Where a pinion drives a large toothed sector on our welding positioner, a hand can reach the teeth from above. Please close that opening; 60 a year.

Datum: the sector's axis, with x backward and z up. The sector's tips are at radius 285 mm. It turns with the table: when the table is level, the sector's upper end lies at z −16 by the tips, and tilting lifts it past the bracket's top edge. The pinion, 100 mm across its tips, has its axis at x 314, z −84. A steel bracket beside the gears has a level top edge at z −6, from x 218 to 419. Call the bracket's face away from the gears y 0: the bracket fills y 0 to 12, the sector y 24 to 64, the pinion y 23 to 65, and a frame plate starts at y 67. Behind x 310 a sloping steel roof closes the top; at x 365 its underside is at z 5. No gap by the teeth may exceed 6 mm. Spatter falls on it, and it has to come off for service.

The bracket's top edge is level and lies above the pinion, whose tips end at z −34, so a flat sheet laid on that edge covers it without a bend. It is 2 mm S235, laser cut and painted; steel stands the spatter.

The sheet is an L, 108 × 65 mm overall. The wide leg spans y 0 to 65 over the pinion and stops at x 290. At that height the sector's tips are at x 285, so 5 mm stay open while the table is tilted. Backward it runs 55 mm under the roof, to x 365, where 9 mm stay between the two. The narrow leg runs on along the bracket to x 257, beside the sector. It ends at y 20, 4 mm from the sector's face.

With the table level, the sector's end lies 10 mm below the sheet, and the sheet alone would leave a gap of 11 mm between them. So a steel strip 2 mm thick and 8 mm high is welded under both edges that face the sector before painting, which leaves 5.8 mm.

In front of the narrow leg, the guard leaves the 12 mm slot between bracket and sector open, 47 mm from where the teeth meet, so a finger could reach them. The bracket's designer is asked to fill it with a bar 8 mm thick, welded upright to the bracket's gear side from x 240 to 255 and z −15 to −130. The guard's strip runs on across the leg's front end, from y 13 to 20, and leaves 2 mm to that bar. Without the bar the slot misses the 6 mm, so the positioner mustn't run until it is on.

Two 5.5 mm holes, 26 mm apart over the middle of the bracket's edge, take M5 screws, so the guard can be drawn out forward from under the roof. The table must be level for this; tilted, the sector stands in the way. Lift the guard's front end as it comes, or after 40 mm its strip catches on the sector's end, which rises toward the axis.

The part in FreeCAD (millimetres):

```python
"""Pinion guard, with its sheet's underside on z = 0 and its strip below.

The origin lies midway between the screws, at x 280, y 6, z -6 of the brief; x runs forward here, not backward.
"""

import math
import FreeCAD as App
import Part
from FreeCAD import Vector

CLEARANCE = {3: 3.4, 4: 4.5, 5: 5.5, 6: 6.6, 8: 9, 10: 11, 12: 13.5, 16: 18}
COVER_T = 2
PINION_GUARD_SCREWS = ((-13, 0), (13, 0))
PINION_GUARD_M = 5
PINION_GUARD = [(-85, -6, 4), (23, -6, 4), (23, 14, 4), (-10, 14, 2), (-10, 59, 2), (-85, 59, 4)]
GUARD_STRIP = [(23, 7), (23, 14, 4), (-10, 14, 2), (-10, 57), (-12, 57), (-12, 12, 4), (21, 12, 2), (21, 7)]  # welded under the edges by the sector and the leg's front end
STRIP_HEIGHT = 8


def bore(x, y, z, d, depth):
    """A hole's cylinder, from that place down into the face."""
    return Part.makeCylinder(d / 2, depth, Vector(x, y, z - depth))


def prism(z, corners, height):
    """An outline of (x, y) or (x, y, corner radius) that stands on the face."""
    points = [Vector(c[0], c[1], z) for c in corners]
    arcs = []
    ends = []  # where the outline enters and leaves each corner
    for i, c in enumerate(corners):
        p = points[i]
        if len(c) < 3:
            arcs.append(None)
            ends.append((p, p))
            continue
        r = c[2]
        u = (points[i - 1] - p).normalize()
        v = (points[(i + 1) % len(points)] - p).normalize()
        half = u.getAngle(v) / 2
        t = r / math.tan(half)
        start, end = p + u * t, p + v * t
        middle = p + (u + v).normalize() * (r / math.sin(half) - r)
        arcs.append(Part.Arc(start, middle, end).toShape())
        ends.append((start, end))

    edges = []
    for i, arc in enumerate(arcs):
        if arc:
            edges.append(arc)
        edges.append(Part.LineSegment(ends[i][1], ends[(i + 1) % len(ends)][0]).toShape())
    return Part.Face(Part.Wire(edges)).extrude(Vector(0, 0, height))


guard = prism(0, PINION_GUARD, COVER_T)
guard = guard.fuse(prism(-STRIP_HEIGHT, GUARD_STRIP, STRIP_HEIGHT)).removeSplitter()
for x, y in PINION_GUARD_SCREWS:
    guard = guard.cut(bore(x, y, COVER_T, CLEARANCE[PINION_GUARD_M], COVER_T))

result = guard
Part.show(result)
```
